- Holds the inductive safety switch that tells whether a cabinet's steel front door is shut.
- Fixing: the inner face of the frame's top rail, a tube 40 high, with two M5 threads 24 apart at mid-height. Datum: midway between them.
- Switch: M12 x 1 barrel held by two nuts 18 across flats, its axis 40 below the datum and square to the door.
- With the door shut, the switch's face stands only 2.5 from it, so the mount mustn't give.
- A frame post begins 29 to one side of the datum.
- Load: a tug of about 20 N on the lead.
- Dry cabinet; 20 a year.

A flat plate is enough, because the rail's inner face is already parallel to the door. I cut it 40 wide and 65 high from 3 mm galvanised sheet, which needs no further coat in a dry cabinet. It stays 9 mm clear of the post.

The switch hangs 20 below the rail's lower edge, and its nut clears that edge by more than 9. A pull of 20 N away from the door bends the plate from its screws, 40 higher up, with 0.8 N m: some 18 MPa, and about 0.02 mm, so the 2.5 gap holds. The hole is 12.5, and the two nuts clamp the plate between them and set the gap. There are no bends and no threads.

The model, in FreeCAD:

```python
"""Interlock plate."""

import FreeCAD as App
import Part
from FreeCAD import Vector

CLEAR = {2: 2.4, 2.5: 2.9, 3: 3.4, 4: 4.5, 5: 5.5, 6: 6.6, 8: 9, 12: 12.5}

INTERLOCK_DROP = 40
INTERLOCK_T = 3
INTERLOCK_SCREWS = [(-12, 0), (12, 0)]


def holes(points, d, a, b):
    """Cutters along Z, reaching 1 mm past both faces."""
    return [Part.makeCylinder(d / 2, b - a + 2, Vector(x, y, a - 1)) for x, y in points]


piece = Part.makeBox(40, INTERLOCK_DROP + 25, INTERLOCK_T, Vector(-20, -INTERLOCK_DROP - 15, -INTERLOCK_T))
corners = [e for e in piece.Edges if abs(e.Length - INTERLOCK_T) < 1e-6]
piece = piece.makeFillet(4, corners)

cutters = holes(INTERLOCK_SCREWS, CLEAR[5], -INTERLOCK_T, 0)
cutters += holes([(0, -INTERLOCK_DROP)], CLEAR[12], -INTERLOCK_T, 0)
piece = piece.cut(cutters)

result = piece
Part.show(result)
```
